Job: cover a drive motor and its electronics on the floor of a vending machine's cold room, so that drips and dropped bottles don't reach them. Two identical pieces side by side span the 882 mm room, and each must lift out alone.

Datum: the room's floor, its left wall and the front face of the steel grille behind. The grille is plain up to 105 mm above the floor and can take screws.

The motor's top is 60 mm up. It lies 836 to 878 mm from the left wall and 47 to 139 mm ahead of the grille. Its circuit board stands upright, 707 to 797 mm from the left wall and 130 to 132 mm ahead of the grille, with its upper edge 50 mm up. The bracket that carries both stands 139 mm ahead of the grille, from 700 mm to the right wall, and is 82 mm high. A travelling rail passes 89 mm up, from 40 to 128 mm ahead of the grille; nearer the grille nothing comes lower than 99 mm. Within 49 mm of the left wall other parts stand 133 mm ahead of the grille. On the front line the floor is free only from 49 to 700 mm from the left wall.

Allow for 40 N from a hand or some bottles. Tools reach it only from the front. Yearly need: 6,000.

The cover has to lie between a motor 60 mm up and a rail 89 mm up. I set its top at 78 mm, which leaves 11 mm under the rail.

It is 2 mm DC01, laser-cut, folded and powder coated. Each piece is 433 mm long, so two fit the room with a 1 mm joint.

At the rear a 19 mm upstand lies against the grille and takes two screws that face the front. At the front the edge is folded down 13 mm for stiffness, which still clears the motor. From that flange a foot 186 mm wide goes down to the floor. It starts 56 mm from the piece's left end. With the pieces set 6 and 440 mm from the wall, the feet stand at 62 to 248 and 496 to 682 mm, both on free floor, so one shape serves twice.

With 40 N in the middle of the 131 mm span, shared by 100 mm of width, the stress is 40 x 131 / 4 / 66.7 = 20 MPa. That holds only where the foot carries the front edge. To the right of the foot this edge hangs free for 191 mm, and that sets the thickness. There 40 N on the edge, shared by the same width, give 40 x 131 / 66.7 = 79 MPa at the grille, and the edge sinks 2 mm, while the fold hangs 5 mm above the motor. Sheet of 1 mm would reach 314 MPa, and DC01 yields at 280 MPa or less. The fold spreads the load, but I can't count on it, since the foot stands loose. Should the grille give, the foot and the two screws, 293 mm apart, still hold the piece, with 40 x 191 / 293 = 26 N on each screw. The thicker sheet adds 0.6 kg to each piece.

The sheet alone doesn't keep all water off. The front fold ends right above the board's upper edge and crosses the motor, so what runs over it would drip on both, and the motor sticks out 5 mm past the right end. So the right piece has a rubber strip, 20 mm wide and 5 mm high, glued on its top with 6 mm of the width standing out over the edge. The bend rounds off the first 4 mm of the top, which leaves the strip 10 mm to hold by. It runs along the front from 260 mm to the right end, and along that end to 15 mm short of the grille, where a lead passes. That leaves 6 mm under the rail and 1 mm to the bracket. With the strip on, the two pieces are identical only as folded sheets, and the strip shows which one goes on the right. The model below is the right piece, with the strip drawn in one with the sheet; the sheet itself is cut and folded without it.

The part in build123d (millimetres):

```python
"""Lower cover. Half of the shelf over the drive motor and its board; its front flange stands on the floor. Each half lifts out with the rail pushed over the other.
x starts at the piece's left end. The room's floor is z = 161 and the grille's front face y = 190; y falls toward the front."""

from math import copysign
from build123d import *

CLEAR = {2.9: 3.3, 3: 3.4, 4: 4.5, 4.2: 4.6, 4.8: 5.2, 5: 5.3, 6: 6.6}  # clearance hole for a screw
COVER = 2  # the front edge hangs free to the right of the foot
FLOOR = 161
GRILLE_Y = 190
LOWER_COVER_LENGTH = 433
LOWER_COVER_Y = 58
LOWER_COVER_Z = 239
LOWER_COVER_SCREW_X = (70, 363)
STRIP_WIDTH, STRIP_HEIGHT, STRIP_OVERHANG = 20, 5, 6
STRIP_START, STRIP_LEAD = 260, 15  # it starts short of the board, and leaves room for a lead at the grille


def across(axis, level):
    return {"x": Plane.YZ.offset(level), "y": Plane.XZ.offset(-level), "z": Plane.XY.offset(level)}[axis]


def grid(us, vs):
    return [(u, v) for u in us for v in vs]


def poly(*points):
    """A closed outline; a third number rounds that corner."""
    with BuildSketch() as sketch:
        corners = [p[:2] for p in points]
        area = sum(a[0] * b[1] - b[0] * a[1] for a, b in zip(corners, corners[1:] + corners[:1]))
        Polygon(*(corners if area > 0 else corners[::-1]), align=None)
        for p in points:
            if len(p) > 2 and p[2]:
                fillet(sketch.vertices().sort_by_distance((p[0], p[1], 0))[0], p[2])
    return sketch.sketch


def rect(u0, u1, v0, v1, radius=0):
    return rects([((u0 + u1) / 2, (v0 + v1) / 2)], abs(u1 - u0), abs(v1 - v0), radius)


def repeated(sketch, centres):
    face = sketch.face()
    return Sketch([face.moved(Pos(*centre)) for centre in centres])


def rects(centres, width, height, radius=0):
    with BuildSketch() as sketch:
        RectangleRounded(width, height, radius) if radius else Rectangle(width, height)
    return repeated(sketch, centres)


def discs(centres, diameter):
    with BuildSketch() as sketch:
        Circle(diameter / 2)
    return repeated(sketch, centres)


def bent(thickness, *points, radius=None):
    """A section of bent sheet. The points run along one face, the metal lies to their left, and the inside radius is one thickness unless given."""
    inner, line = radius or thickness, [Vector(p) for p in points]
    ways = [(b - a).normalized() for a, b in zip(line, line[1:])]
    lefts = [Vector(-w.Y, w.X) for w in ways]
    near, far = [(*points[0], 0)], [(*tuple(line[0] + lefts[0] * thickness)[:2], 0)]
    for k in range(1, len(line) - 1):
        outside = ways[k - 1].cross(ways[k]).Z > 0
        mitre = line[k] + (lefts[k - 1] + lefts[k]) * (thickness / (1 + lefts[k - 1].dot(lefts[k])))
        near.append((*points[k], inner + thickness * outside))
        far.append((mitre.X, mitre.Y, inner + thickness * (not outside)))
    return poly(*near, points[-1], tuple(line[-1] + lefts[-1] * thickness)[:2], *far[::-1])


def pad(axis, sketch, start, end, draft=0, mode=Mode.ADD):
    """Extrudes a sketch along an axis from one level to another; with draft it narrows toward the end."""
    plane = across(axis, start)
    way = Vector(*(float(axis == a) for a in "xyz")) * copysign(1, end - start)
    solids = [Solid.extrude(plane * face, way * abs(end - start)) for face in sketch.faces()]
    if draft:
        neutral = Plane(plane.origin, z_dir=way)
        solids = [s.draft([f for f in s.faces() if abs(f.normal_at().dot(way)) < 0.5], neutral, draft) for s in solids]
    add(solids, mode=mode)


def cut(axis, sketch, start, end, draft=0):
    pad(axis, sketch, start, end, draft, Mode.SUBTRACT)


def block(x0, x1, y0, y1, z0, z1, mode=Mode.ADD):
    pad("z", rect(x0, x1, y0, y1), z0, z1, mode=mode)


def holes(axis, centres, diameter, start, end):
    cut(axis, discs(centres, diameter), start, end)


with BuildPart() as cover:
    pad("x", bent(COVER, (GRILLE_Y - COVER, LOWER_COVER_Z + 19), (GRILLE_Y - COVER, LOWER_COVER_Z), (LOWER_COVER_Y, LOWER_COVER_Z), (LOWER_COVER_Y, LOWER_COVER_Z - 13)), 0, LOWER_COVER_LENGTH)
    block(56, 242, LOWER_COVER_Y, LOWER_COVER_Y + COVER, FLOOR, LOWER_COVER_Z - 5)
    holes("y", grid(LOWER_COVER_SCREW_X, [LOWER_COVER_Z + 10]), CLEAR[4.2], GRILLE_Y - COVER, GRILLE_Y)

    # A rubber strip, glued on the right piece only, keeps water off the board and the motor. It is drawn 0.1 into the sheet, so that both are one solid.
    right, front, under, top = LOWER_COVER_LENGTH + STRIP_OVERHANG, LOWER_COVER_Y - STRIP_OVERHANG, LOWER_COVER_Z - 0.1, LOWER_COVER_Z + STRIP_HEIGHT
    block(STRIP_START, right, front, front + STRIP_WIDTH, under, top)
    block(right - STRIP_WIDTH, right, front, GRILLE_Y - STRIP_LEAD, under, top)

result = cover.part
```
